This is the foot of a robot arm, 3,000 a year, measured from the centre of its underside. The stand below has four M8 threads on a 132 mm circle and two 8 mm dowels on a 120 mm circle, which stand 6 mm high. Seen from the centre, the dowels lie at 90 degrees to the cable and the threads at 45. The arm's first joint lands at z 20.2, where it is 116 mm across. Its spigot, 110.9 mm in diameter and 6 mm deep, is held by ten M4 screws on a 100 mm circle, 30 degrees apart, with none toward the cable or opposite it. An M3 screw, from the side opposite the cable at z 17.2, keeps the spigot from turning. A 7.5 mm cable comes in from the side at z 7.3 and must be sealed, held against pulling and earthed. About 310 mm of its wires run free up to a tie in the joint, and some 190 mm of that coils loosely in the foot as the joint turns. The arm can tip the foot with 195 Nm when a brake slips. Spilt drinks reach it.

Nearly every surface is round, and 3,000 a year does not call for a die, so I turn the plate from 6061 and mill the rest.

The foot is 149 mm across. Its M8 heads bear on pads 8 mm thick, in pockets that clear a 15 mm washer. Tipping pulls each of two bolts with 195 / 0.093 / 2 = 1,050 N, far below the preload of an M8.

Inside is an 88 mm room for the coiled wires, with a 1.5 mm floor. The wall round it is 30 mm thick below the socket, 14 mm at the bolt pockets, and holds the M4 threads.

The cable enters by a 10 mm hole that takes a rubber bush. Behind it the cable lies in a half-open cradle between two M3 threads, 16 mm apart, for a clamp. A third M3 thread, in a bay left bare of anodising, earths the screen.

The part in build123d (millimetres):

```python
"""Base plate. Its socket takes its sizes from Large; Small and the other joint sizes belong to other parts of the arm."""

from math import radians, sin, tan
from build123d import *

SHOULDER_HEIGHT = 89.2
WRIST_STEP = 94.65
SHOULDER_STEP = 136
LEAD_IN, DIAGONALS = 0.4, (45, 135, 225, 315)
SEAL_TRACK_UNDER = 0.04
PITCH = {2: 0.4, 2.5: 0.45, 3: 0.5, 4: 0.7, 5: 0.8, 6: 1, 8: 1.25}
CLEARANCE = {2: 2.4, 2.5: 2.9, 3: 3.4, 4: 4.5, 5: 5.5, 6: 6.6, 8: 9}


class Large:
    name = "Large"
    r, port, step = 58, 67, SHOULDER_STEP  # barrel, end of the side port, distance to the next joint's centre
    crotch, seam, rim = 1.5, 60, 34  # blend at the crotch, edge of the seam rings, middle of the lid seat
    crown, crown_x, lid_edge, bead, bead_proud = 68, 25, 11, 4, 2.8
    gasket = (58.7, 55.2)  # radii of its edges: it lies just inside the lid's skirt, with 2.5 or more of its width on the seat
    lip, lip_r, spanner_gap = 6, 55.5, 4
    screw, coupling_r, coupling_at, coupling_length, twist = 4, 50, (30, 60, 90, 120, 150), 14, 11
    post_r, posts, tall_posts, ribs, lobe = 50, DIAGONALS, (45, 315), (35, 145, 215, 325), (67, 90, 112, 130)
    bore_r, port_bore_r, shoulder, web, sleeve, plate_r = 54.8, 54.7, -34, -27.5, 8, 54
    gear_size, gear_r, gear_length, gear_screws, gear_screw_r, gear_screw_length = 25, 55, 24, 12, 51, 30
    hat_r, hat_t, flex_r, race_r, ring_r, ring_t, ring_screw_r, ring_screw_length, sunk = 44.5, 3, 31.5, 44, 42.5, 9.5, 38.5, 20, 4.2
    hat_seal, ring_seal, cord, gland_w = 92, 68, 1.5, 2  # O-rings under the two splines
    bearing, bearing_r, bearing_w, journal_r, seal_r, seal_w, hub_r = 6805, 18.5, 7, 12.5, 16, 4, 21
    stator_r, rotor_r, stack, end_turns, rotor_seat_r = 42.5, 24.5, (-17, 1), 5, 14
    cam_top, cam_seat_r, hub_seat_r, tube_r, tube_wall, tube_end_r, tube_seal_r = -50, 11, 10, 7, 1.5, 6.5, 10
    waves, wave_strip, wave_w, snap_groove_r = 4, 0.5, 2, 12.1  # 70 N of bearing preload; snap ring WR 25
    pin_r, star_hub_r, brake_seat_r, disc_r, magnet_r, wire_way_r = 32, 16, 11, 25, 9.5, 4.5
    clip_groove_r, clip_t, clip_back, clip_lug = 10.5, 1.2, 2.8, 4.2  # DIN 471
    cones, cone_d, cone_bore, cone_t, cone_rise = 3, 34.6, 22.4, 0.5, 0.7  # nested disc springs, 350 N on two faces: the brake holds 195 Nm at the joint
    flat_x = 46  # the edge of board and end plate that the wires pass
    plugs = {"J1": (40, 1), "J2": (40, -14), "J3": (40, 15.5), "J4": (40, -24), "J5": (31.5, -17), "J9": (31, -7)}
    head_plug, sensor_plug = (3, -41), (-35, 16.5)
    arch, centre_tails, port_tails, motor_lead, head_lead, sensor_lead = 45, (53, 52), (56, 50), 80, 35, 21  # height and free lengths of the wires under the lid
    coil_r, coil_x, coiled_run = (22, 14), (56, 51), 310  # the spiral of wire in the side port, from its outer to its inner end
    motor, power_wire, motor_wire, motor_amps = "85x28, 48 V, 0.135 Nm/A, 11 A, 15 A peak", "AWG18 PTFE flex", "AWG16 PTFE", 11
    rated, peak = 112, 150  # at 11 A and 15 A, both with a quarter lost in the gear
    grams = {"wave generator": 215, "flexspline": 105, "circular spline": 175, "roller outer ring": 500, "roller inner ring": 400, "stator": 560, "rotor": 175}


class Small:
    name = "Small"
    r, port, step = 37.5, 45, WRIST_STEP
    crotch, seam, rim = 3.5, 42, 24
    crown, crown_x, lid_edge, bead, bead_proud = 56, 0, 9, 3.5, 2.2
    gasket = (37.8, 34.6)
    lip, lip_r, spanner_gap = 5.5, 35.5, 3.15
    screw, coupling_r, coupling_at, coupling_length, twist = 3, 31, (42, 74, 106, 138), 12, 13
    post_r, posts, tall_posts, ribs, lobe = 30, (60, 180, 300), (), DIAGONALS, (82, 112)
    bore_r, port_bore_r, shoulder, web, sleeve, plate_r = 34.9, 34.5, -24, -18.5, 4.5, 34
    gear_size, gear_r, gear_length, gear_screws, gear_screw_r, gear_screw_length = 14, 35, 15, 8, 32, 20
    hat_r, hat_t, flex_r, race_r, ring_r, ring_t, ring_screw_r, ring_screw_length, sunk = 27.2, 2.5, 17.8, 27, 25, 6, 22, 16, 3.2
    hat_seal, ring_seal, cord, gland_w = 57, 37, 1, 1.5
    bearing, bearing_r, bearing_w, journal_r, seal_r, seal_w, hub_r = 6802, 12, 5, 7.5, 10.5, 3, 14.5
    stator_r, rotor_r, stack, end_turns, rotor_seat_r = 25, 14, (-14.5, -0.5), 3, 8.5
    cam_top, cam_seat_r, hub_seat_r, tube_r, tube_wall, tube_end_r, tube_seal_r = -35, 6.5, 5.5, 4, 1, 3.75, 6
    waves, wave_strip, wave_w, snap_groove_r = 3, 0.3, 1.5, 7.2  # 20 N of bearing preload; snap ring WR 15
    pin_r, star_hub_r, brake_seat_r, disc_r, magnet_r, wire_way_r = 22, 11, 6, 15, 5.25, 2.5
    clip_groove_r, clip_t, clip_back, clip_lug = 5.75, 1, 1.8, 3.3  # DIN 471
    cones, cone_d, cone_bore, cone_t, cone_rise = 2, 21.8, 12.3, 0.35, 0.4  # nested disc springs, 95 N on two faces: the brake holds 33 Nm at the joint
    flat_x = 27
    plugs = {"J1": (20.5, 4), "J2": (20.5, -5), "J3": (20.5, 15), "J4": (20.5, -13), "J5": (20.5, -20)}
    head_plug, sensor_plug = (7.5, -26), (-25.5, 12)
    arch, centre_tails, port_tails, motor_lead, head_lead, sensor_lead = 40, (30, 40), (44, 36), 72, 34, 14
    coil_r, coil_x, coiled_run = (15, 11), (35, 31), 230
    motor, power_wire, motor_wire, motor_amps = "50x20, 48 V, 0.09 Nm/A, 2.1 A, 4.2 A peak", "AWG20 PTFE flex", "AWG22 PTFE", 2.1
    rated, peak = 14, 28  # at 2.1 A and 4.2 A, both with a quarter lost in the gear
    grams = {"wave generator": 50, "flexspline": 30, "circular spline": 45, "roller outer ring": 150, "roller inner ring": 130, "stator": 185, "rotor": 42}


SPOT_FACE_D = 6.5
GREASE_D = 3
PLATE_THICK = 5
BEARING_TOP = 2.3
BRAKE_SHOULDER = 5.3
FRICTION_T = 1.2
SUPPORT_T = 1.2
WASHER_T = 0.5
STAR_T = 1.5
CONE_PRESSED = 0.75
WAVE_LEFT = 0.3
STAR_Z = BRAKE_SHOULDER + FRICTION_T
CONE_Z = STAR_Z + STAR_T + FRICTION_T
SENSOR_OUT = 8.5
CUP_WALL = 1.25
for j in (Large, Small):
    j.out = j.step - j.port  # to the end of the neighbour's port
    j.end = j.spanner_gap - j.out  # the housing's open end
    j.ring_face = 2 - j.out
    j.flange_face = -j.out - j.lip
    j.front = j.web - j.bearing_w  # the front bearing floats in an H7 seat, on its wave washer
    j.wave_gap = j.wave_strip + WAVE_LEFT
    j.front_floor = j.front - j.wave_gap
    j.support_z = CONE_Z + j.cones * j.cone_t + (1 - CONE_PRESSED) * j.cone_rise
    j.clip_z = j.support_z + SUPPORT_T
    j.track_r = j.journal_r - SEAL_TRACK_UNDER
    j.sensor_r = j.magnet_r + SENSOR_OUT
    j.seal = j.front_floor - j.seal_w - 0.5
    j.hub_end = j.seal - 2
    j.top = j.sleeve + PLATE_THICK
    j.rear = j.top + BEARING_TOP - j.bearing_w  # seat of the rear bearing on the shaft
    j.room_r = j.plate_r + 0.7
    j.shaft_start = j.ring_face + 4.5
    j.plate_screw_length = 2 * j.screw + 4
    j.cam_flat = j.cam_seat_r - 0.7
    j.cup_r = j.tube_end_r + CUP_WALL
    j.coupling = [side * a for side in (1, -1) for a in j.coupling_at]
    j.gear_at = [(k + 0.5) * 360 / j.gear_screws for k in range(j.gear_screws)]
    j.pockets = [a for a in range(0, 360, 360 // j.gear_screws) if a not in (60, 300)]  # the flutes take those places
    j.coupling_depth = j.coupling_length - WASHER_T - j.lip + 1.6 * PITCH[j.screw]
    j.grease_r = j.ring_seal / 2 - GREASE_D
BASE_D, BASE_RIM, BASE_CONE, BASE_PAD, BASE_POCKET_R, BASE_FLARE = 149, 13.5, 17, 8, 7.8, 35
BASE_H = SHOULDER_HEIGHT - Large.out
BASE_BOLT_R, BASE_BOLT_D = 66, 8.5  # four M8 on a 132 circle
BASE_DOWEL_R, BASE_DOWEL_AT, BASE_DOWEL_D, BASE_DOWEL_DEPTH = 60, (90, 270), 8, 8.5
BASE_ROOM_R, BASE_FLOOR = 44, 1.5
EARTH_R = 47.5
EARTH_AT = 135
EARTH_Z = 8.7
EARTH_POCKET_W = 9
CABLE_Z = 7.3
BUSH_D = 10
BUSH_LENGTH, BUSH_LIP, BUSH_BAY, CRADLE_D = 20.5, 0.75, 4.5, 7.6
SADDLE_R = 46.5
SADDLE_Z = 8.7
SADDLE_PITCH = 16
SADDLE_BAY_R = 4.5
DOWN = (Align.CENTER, Align.CENTER, Align.MAX)
CUT = Mode.SUBTRACT


def slope(angle):
    return tan(radians(angle))


def around(r, angles, z=0):
    return [Rot(0, 0, a) * Pos(r, 0, z) for a in angles]


def outline(points, corner=chamfer, plane=Plane.XZ):
    """A closed sketch; a point's third number is the size of its chamfer or fillet."""
    with BuildSketch(plane) as section:
        Polygon(*[p[:2] for p in points], align=None)
        for u, v, size, kind, *_ in ((*p, corner) for p in points if len(p) > 2):
            kind(section.vertices().sort_by_distance((u, v, 0))[0], size)
    return section.sketch


def holes(places, d, depth):
    """Holes in the piece being built, down each place's z."""
    with Locations(*places):
        Cylinder(d / 2, depth, align=DOWN, mode=CUT)


def flipped(places):
    return [place * Rot(180, 0, 0) for place in places]


def radial(r, z, angle=0):
    """A place on a round face, with z pointing outward."""
    return Rot(0, 0, angle) * Pos(r, 0, z) * Rot(0, 90, 0)


def radial_seat(j):
    return radial(j.r - 0.3, -j.lip / 2)


def socket_profile(j):
    """The counterbore that takes an output flange, from its mouth inward."""
    return [(j.lip_r, 0, LEAD_IN), (j.lip_r, -j.lip)]


def coupling_holes(j, frame, depth=None):
    """Threads for the coupling screws, and the radial screw's hole and spot face."""
    holes([frame * p for p in around(j.coupling_r, j.coupling, -j.lip)], j.screw, depth or j.coupling_depth)
    holes([frame * radial_seat(j)], CLEARANCE[3], j.r - j.lip_r)
    holes([frame * radial_seat(j) * Rot(180, 0, 0)], SPOT_FACE_D, 20)


def base_plate_profile():
    socket = [(r, BASE_H + z, *rest) for r, z, *rest in socket_profile(Large)]
    return [(0, 0), (BASE_D / 2, 0, 0.5), (BASE_D / 2, BASE_RIM, 0.8), (Large.r + 1, BASE_CONE), (Large.r, BASE_CONE + 1), (Large.r, BASE_H, 0.3), *socket,
            (BASE_ROOM_R, BASE_H - Large.lip, 0.5), (BASE_ROOM_R, BASE_FLOOR), (0, BASE_FLOOR)]


EARTH_SEAT = around(EARTH_R, [EARTH_AT], EARTH_Z)[0]
CABLE_ENTRY, SADDLE_SEAT, BUSH_END = radial(BASE_D / 2, CABLE_Z, 180), Pos(-SADDLE_R, 0, SADDLE_Z), BUSH_LENGTH - BASE_D / 2


def saddle_screws(z):
    return [Pos(0, side * SADDLE_PITCH / 2, z) for side in (1, -1)]


with BuildPart() as plate:
    revolve(outline(base_plate_profile()), Axis.Z)
    coupling_holes(Large, Pos(0, 0, BASE_H))
    apex, reach = -BASE_POCKET_R / sin(radians(BASE_FLARE)), 30
    pocket = [(apex, 0, BASE_POCKET_R), (apex + reach, -reach * slope(BASE_FLARE)), (apex + reach, reach * slope(BASE_FLARE))]
    for place in around(BASE_BOLT_R, DIAGONALS, BASE_PAD):
        extrude(outline(pocket, fillet, Plane(place)), amount=BASE_H, mode=CUT)
    holes(around(BASE_BOLT_R, DIAGONALS, BASE_PAD), BASE_BOLT_D, BASE_PAD)
    holes(flipped(around(BASE_DOWEL_R, BASE_DOWEL_AT)), BASE_DOWEL_D + 0.03, BASE_DOWEL_DEPTH)
    holes([CABLE_ENTRY], BUSH_D, BUSH_LENGTH + 1)
    holes([CABLE_ENTRY], CRADLE_D, BASE_D / 2 - BASE_ROOM_R + 1)
    with BuildSketch(Plane.XY.offset(SADDLE_Z)):  # the saddle's bay lays the cable's cradle open
        with Locations((BUSH_END, 0)):
            RectangleRounded(SADDLE_PITCH + SADDLE_BAY_R, SADDLE_PITCH + 2 * SADDLE_BAY_R, SADDLE_BAY_R, align=(Align.MIN, Align.CENTER))
    extrude(amount=BASE_H, mode=CUT)
    with BuildSketch(Plane.XY.offset(BASE_FLOOR)):  # room for the bush's inner lip
        with Locations((BUSH_END + BUSH_BAY / 2, 0)):
            SlotCenterToCenter(BUSH_D + 2 * BUSH_LIP, BUSH_BAY, rotation=90)
    extrude(amount=BASE_H, mode=CUT)
    holes([SADDLE_SEAT * p for p in saddle_screws(0)], 3, 6)
    with BuildSketch(Plane(EARTH_SEAT)):  # a bay for the lug of the cable's screen, left bare of anodising
        with Locations((-EARTH_POCKET_W / 2, 0)):
            SlotCenterToCenter(EARTH_POCKET_W, EARTH_POCKET_W)
    extrude(amount=BASE_H, mode=CUT)
    holes([EARTH_SEAT], 3, 6)

result = plate.part
```
